In a vacuum reactor, gas leaves the chamber through holes in the floor and collects in a ring-shaped channel, open at the underside of the aluminium chamber base. We need the piece that closes this channel. Measured from the chamber's axis, the channel runs from radius 95 to 142 mm; a step 6 mm deep from the underside widens it to radii 93.5 and 143.5 mm. A pump tube with a 24 mm bore joins from below, its axis 126 mm from the chamber's; the line hanging on it pulls down with up to 120 N, 104 mm to one side along the channel. The joint must be helium-tight for good, with vacuum on one side and air on the other, and nothing in the channel may trap gas or oil. 20 a year.

The cover becomes a flat ring of 6061, the base's own metal, so that it can be TIG-welded in. At 20 a year it is laser-cut from 6 mm plate, which fills the step and ends flush with the underside; the weld then runs along two level edges.

The ring is Ø286.7 outside and Ø187.3 inside. That leaves 0.15 mm all round in the step: it drops in without force, yet the gap is small enough to weld. It rests on about 1.35 mm of ledge at each edge.

With plain edges the cover would trap gas. The weld is laid from the air side, and behind one 3 mm deep the gap keeps 3 × 0.15 × π × (286.85 + 187.15) = 670 mm³, shut off from the channel by the ledges. So a 2 mm end mill cuts four notches at each edge, across the upper face: 2 mm wide, 1 mm deep and 3 mm long from the edge. They reach 3 − 1.35 = 1.65 mm past the ledge and let gas and oil vapour be pumped out. The weld must stay clear of them: at 3 mm deep it ends 6 − 1 − 3 = 2 mm below their floors. None is nearer than 45° to the pump tube's hole, so they don't weaken the metal beside it.

Air pressure bends it across a 47 mm span. Taken as a strip, the stress is 0.75 × 0.101 × 47² / 6² = 4.6 MPa. Even without help from the welded edges, the tube's pull adds only 120 × 104 / 2 / 138 = 45 MPa beside its hole (23 × 6² / 6 = 138 mm³). One Ø24 hole at radius 126 matches the pump tube's bore, so no lip stands in the flow.

The part in build123d (millimetres):

```python
"""Plenum cover."""

from build123d import *

UP = (0, 0, 1)
KF25 = (40, 26.2, 28, 24)
PLENUM = (95, 142)
COVER_T = 6
LEDGE = 1.5
WELD_GAP = 0.15
PUMP_R = 126
NOTCH, NOTCH_ANGLES = (3, 2, 1), (45, 135, 225, 315)  # length from the edge, width, depth; clear of the pump tube's hole
ADD, CUT = Mode.ADD, Mode.SUBTRACT


def spots(places):
    return [p if isinstance(p, Location) else Pos(*p) for p in (places or [(0, 0, 0)])]


def raised(outline, z0, z1, places, mode):
    """Extrudes a sketch from z0 to z1 on each place."""
    solid = extrude(Pos(0, 0, z0) * outline, z1 - z0, dir=UP, mode=Mode.PRIVATE)
    add([place * solid for place in spots(places)], mode=mode)


def disc(d, z0, z1, places=None, mode=ADD, inside=0):
    with BuildSketch() as sketch:
        Circle(d / 2)
        if inside:
            Circle(inside / 2, mode=CUT)
    raised(sketch.sketch, z0, z1, places, mode)


def bore(d, z0, z1, places=None, inside=0):
    disc(d, z0, z1, places, CUT, inside)


def slot(long, wide, z0, z1, places=None, mode=CUT):
    with BuildSketch() as sketch:
        SlotOverall(long, wide)
    raised(sketch.sketch, z0, z1, places, mode)


with BuildPart() as cover:
    disc(2 * (PLENUM[1] + LEDGE - WELD_GAP), 0, COVER_T, inside=2 * (PLENUM[0] - LEDGE + WELD_GAP))
    bore(KF25[3], 0, COVER_T, [(0, PUMP_R, 0)])
    # Notches across both ledges vent the gap behind the weld into the channel
    edges = (PLENUM[0] - LEDGE + WELD_GAP, PLENUM[1] + LEDGE - WELD_GAP)
    slot(2 * NOTCH[0], NOTCH[1], COVER_T - NOTCH[2], COVER_T, [Rot(0, 0, angle) * Pos(r, 0, 0) for r in edges for angle in NOTCH_ANGLES])

result = cover.part
```
